Job: shut the lower end of a gripper's air cylinder and stop the piston at the end of its closing stroke.

Datum is the housing face it bears on, Z up into the cylinder, front at -Y. The cylinder mouth is an oval, 57 x 43.5. The piston's flat underside must stop at Z 4; its round hub, 27 across, reaches 5.6 lower. Below the datum there is a recess 68.4 long and 4 deep, open at front and rear. The robot's plate closes it off at Z -4. Two round lugs, R9, reach into the recess from (-41, -22.5) and (41, 22.5). M5 threads are on 44 x 45.

Two switches, 6.5 wide and 5 deep from the front face at Y -30, slide in from below at X ±5.

Pressure is 8 bar at most, and the piston lands with up to 1,500 N. Coolant gets underneath. 800 a year.

Plate and stop are one piece of 6061-T6, milled from flat bar and anodised against coolant. The spigot is 4 high, so its top is the piston's stop. It enters the cylinder mouth with 0.05 of play a side.

An O-ring of 1.5 cord lies round the spigot in a groove that leaves it 1.15, a squeeze of 23 per cent. Sealing on the side rather than the face keeps it independent of screw torque.

The hub needs a pocket 29 across and 6 deep. Its floor is 1.8 thick: at 8 bar that gives 0.75 × 0.8 × 14.5² / 1.8² = 39 MPa, well within the alloy.

The plate is 3.8 thick, 0.2 short of the robot's plate, so the gripper rests on its housing. Countersunk M5 screws stay below that face. A notch 22.5 wide and 5.2 deep lets both switches in, and the outline is cut back round the lugs.

CAD program (CadQuery, mm):

```python
"""Base cover. The origin lies in the face that bears on the housing."""

import cadquery as cq

M5 = (5, 0.8, 4.2)
M6 = (6, 1, 5)
M5_CLEAR = 5.5
EDGE_BREAK = 0.3
BODY_W = 60
MOUNT_PITCH = (82, 45)
LUG_R, LUG_FILLET = 9, 3.2  # the mounting face runs on round each sleeve seat, into the base cover's recess
SLOT_DEPTH = 5
SEAM_CHAMFER = 0.2
BASE_L, BASE_GAP, BASE_Z, BASE_SUNK = 68, 0.2, 4, 0.2
BASE_T = BASE_Z - BASE_SUNK
NOTCH_W, NOTCH_DEPTH, NOTCH_R = 22.5, SLOT_DEPTH + BASE_GAP, 4
BASE_SCREW_PITCH = (44, 45)
SPIGOT_H, SPIGOT_PLAY = 4, 0.05
BASE_GROOVE_W = 2
BASE_GROOVE_DEPTH = 1.15
BASE_GROOVE_Z = 1.9
BASE_POCKET_D, BASE_POCKET_DEPTH, BASE_POCKET_MOUTH = 29, 6, 2.5  # room for the piston's hub
BORE_L, BORE_W = 56, 42.5  # an oval with about the area of a round bore of 50
BORE_STEP = 0.5
SUNK_HEAD = {M5: (11.2, 3.1, 3, 2.2), M6: (13.44, 3.72, 4, 2.6)}  # ISO 10642: head diameter and height, socket size and depth
SUNK_BELOW = 0.1
COUNTERSINK_D = {thread: head[0] + 2 * SUNK_BELOW for thread, head in SUNK_HEAD.items()}


def grid(pitch):
    """The four corners of a centred hole pattern."""
    return [(sx * pitch[0] / 2, sy * pitch[1] / 2) for sx, sy in ((-1, -1), (1, -1), (1, 1), (-1, 1))]


SLEEVE_SEATS = grid(MOUNT_PITCH)[::2]


def bore_oval(grow, z, height):
    """A prism with the bore's outline, standing on height z."""
    return (
        cq.Workplane("XY", origin=(0, 0, z))
        .slot2D(BORE_L + 2 * grow, BORE_W + 2 * grow)
        .extrude(height)
    )


# Plate, cut away round the sleeve seats
plate = (
    cq.Workplane("XY")
    .rect(BASE_L, BODY_W)
    .extrude(-BASE_T)
    .pushPoints(SLEEVE_SEATS)
    .circle(LUG_R + BASE_GAP)
    .cutBlind(-BASE_T)
)
plate = (
    plate.edges("|Z")
    .filter(lambda e: abs(e.Center().y) < 0.49 * BODY_W and abs(e.Center().x) > BASE_L / 2 - BASE_GAP)
    .fillet(LUG_FILLET - BASE_GAP)
)

notch = (
    cq.Workplane("XY", origin=(0, -BODY_W / 2, 0))
    .rect(NOTCH_W, 2 * NOTCH_DEPTH)
    .extrude(-BASE_T)
    .edges("|Z")
    .fillet(NOTCH_R)
)
plate = (
    plate.cut(notch)
    .edges("|Z")
    .edges("<Y or >Y")
    .chamfer(EDGE_BREAK)
    .faces(">Z")
    .edges()
    .chamfer(SEAM_CHAMFER)
)

# Spigot with its O-ring groove
spigot = bore_oval(BORE_STEP - SPIGOT_PLAY, 0, SPIGOT_H).faces(">Z").edges().chamfer(EDGE_BREAK)
groove_z = BASE_GROOVE_Z - BASE_GROOVE_W / 2
groove = bore_oval(BORE_STEP, groove_z, BASE_GROOVE_W).cut(
    bore_oval(BORE_STEP - BASE_GROOVE_DEPTH, groove_z, BASE_GROOVE_W)
)

pocket_r = BASE_POCKET_D / 2
pocket = (
    cq.Workplane("XZ", origin=(0, 0, SPIGOT_H))
    .polyline([
        (0, 0),
        (pocket_r + BASE_POCKET_MOUTH, 0),
        (pocket_r, -BASE_POCKET_MOUTH),
        (pocket_r, -BASE_POCKET_DEPTH),
        (0, -BASE_POCKET_DEPTH),
    ])
    .close()
    .revolve(360, (0, 0), (0, 1))
)

cover = plate.union(spigot).cut(groove).cut(pocket)

result = (
    cover.faces("<Z")
    .workplane(origin=(0, 0, -BASE_T))
    .pushPoints(grid(BASE_SCREW_PITCH))
    .cskHole(M5_CLEAR, COUNTERSINK_D[M5], 90, depth=BASE_T)
)
```
